- Thumb-operated lock that holds pruning shears shut. Wet use, 200,000 a year.
- Datum: its rivet's axis (0, 0), on the blade's face, z = 0; shears latched.
- Rivet: shoulder 4.2 mm across and 2.3 mm long, shared with a wave washer that works at 0.8 mm.
- It blocks the hook's heel at (-2.9, 16.4), a face square to the line to the rivet, with 61 N. The wall beside the heel runs from (-0.8, 16.8) to (2.8, 8.5).
- The hook, 3.4 mm thick, lies on z = 0 to the right of a line from (7.5, 6.7) to (13, -1.6).
- The thumb pushes toward +y with up to 15 N in use and 50 N at worst, in front of the hook, through a soft cap with a 1.4 mm wall under the arm.
- Pushed, it turns 21° anticlockwise and frees the heel. It should stop there on the handle's top edge, a line from (-12.6, 0.9) to (-0.5, -8.7).

Rivet and washer leave 1.5 mm for the plate. The latch is C45 steel, stamped and bent in a progressive die, toughened and nickel plated.

The nose ends 16.6 mm from the rivet, 0.05 mm short of the heel, and its end is square to that radius. The heel's push therefore passes through the rivet and can't turn the latch.

The arm has to reach over the hook, so it is cranked up until its underside is 7.7 mm above the blade. That leaves 2.9 mm between the cap and the hook. Both bends have an inner radius of 2.3 mm, about one and a half thicknesses, and the first starts 3 mm from the edge of the 4.4 mm hole, so that bending doesn't distort it.

The arm is 6 mm wide. Barbs of 0.4 mm on each side of its tip bite into the cap. The corner opposite the arm meets the handle after 21°.

CAD program (CadQuery, mm):

```python
"""Latch."""

from math import cos, radians, sin, tan
import cadquery as cq


def polar(radius, angle, centre=(0, 0)):
    return (centre[0] + radius * cos(radians(angle)), centre[1] + radius * sin(radians(angle)))


LATCH_T, LATCH_HOLE = 1.5, 4.4
NOSE_RADIUS = 16.6
NOSE_ANGLE = 100
NOSE = polar(NOSE_RADIUS, NOSE_ANGLE)
LATCH = [(3.4, 7.1, 2), (0.4, 8.4, 1.5), (*polar(2.4, NOSE_ANGLE - 90, NOSE), 1.2), (*polar(-2.3, NOSE_ANGLE - 90, NOSE), 1),
         (-9.7, 9.8, 8), (-11.6, 5.4, 2), (-4.3, -4.2, 5)]  # outlines are corners (x, y, radius)
ARM_Y, ARM_W, ARM_END = -2.2, 6, 21.1  # inside the cap
BARB, BARB_L = 0.4, 6  # each side of the arm's tip, biting into the cap
BEND_X, BEND_R, CRANK = 5.2, 2.3, 7.7  # the arm steps up over the hook's shank


def outline(plane, corners):
    """A closed wire on the plane from corners (x, y, radius)."""
    path = cq.Workplane(plane)
    points = [cq.Vector(x, y, 0) for x, y, _ in corners]
    for i, (corner, (_, _, radius)) in enumerate(zip(points, corners)):
        before = (points[i - 1] - corner).normalized()
        after = (points[(i + 1) % len(points)] - corner).normalized()
        half = before.getAngle(after) / 2
        start = corner + before * (radius / tan(half))
        path = path.lineTo(start.x, start.y) if i else path.moveTo(start.x, start.y)
        if radius:
            middle = corner + (before + after).normalized() * (radius / sin(half) - radius)
            end = corner + after * (radius / tan(half))
            path = path.threePointArc((middle.x, middle.y), (end.x, end.y))
    return path.close()


def latch_plan(end):
    """The latch's outline with its arm ending at x = end."""
    edge, root = ARM_W / 2, end - BARB_L
    barb = [(root - BARB, edge, 0.3), (root, edge + BARB, 0.3), (end, edge - BARB, edge - 2 * BARB)]
    tip = [(x, ARM_Y - y, r) for x, y, r in barb] + [(x, ARM_Y + y, r) for x, y, r in reversed(barb)]
    return outline("XY", [*LATCH, (BEND_X / 2, ARM_Y - edge, 5), *tip, (BEND_X - 0.7, ARM_Y + edge, 0.8)])


leg, top, outer = BEND_X + BEND_R, CRANK + LATCH_T, BEND_R + LATCH_T
side = outline("XZ", [(-NOSE_RADIUS, 0, 0), (leg + LATCH_T, 0, outer), (leg + LATCH_T, CRANK, BEND_R), (ARM_END + 1, CRANK, 0),
                      (ARM_END + 1, top, 0), (leg, top, outer), (leg, LATCH_T, BEND_R), (-NOSE_RADIUS, LATCH_T, 0)])
plan = latch_plan(ARM_END)
latch = (
    plan.moveTo(0, 0).circle(LATCH_HOLE / 2).extrude(top)
    .intersect(side.extrude(2 * NOSE_RADIUS, both=True))
)

result = latch
```
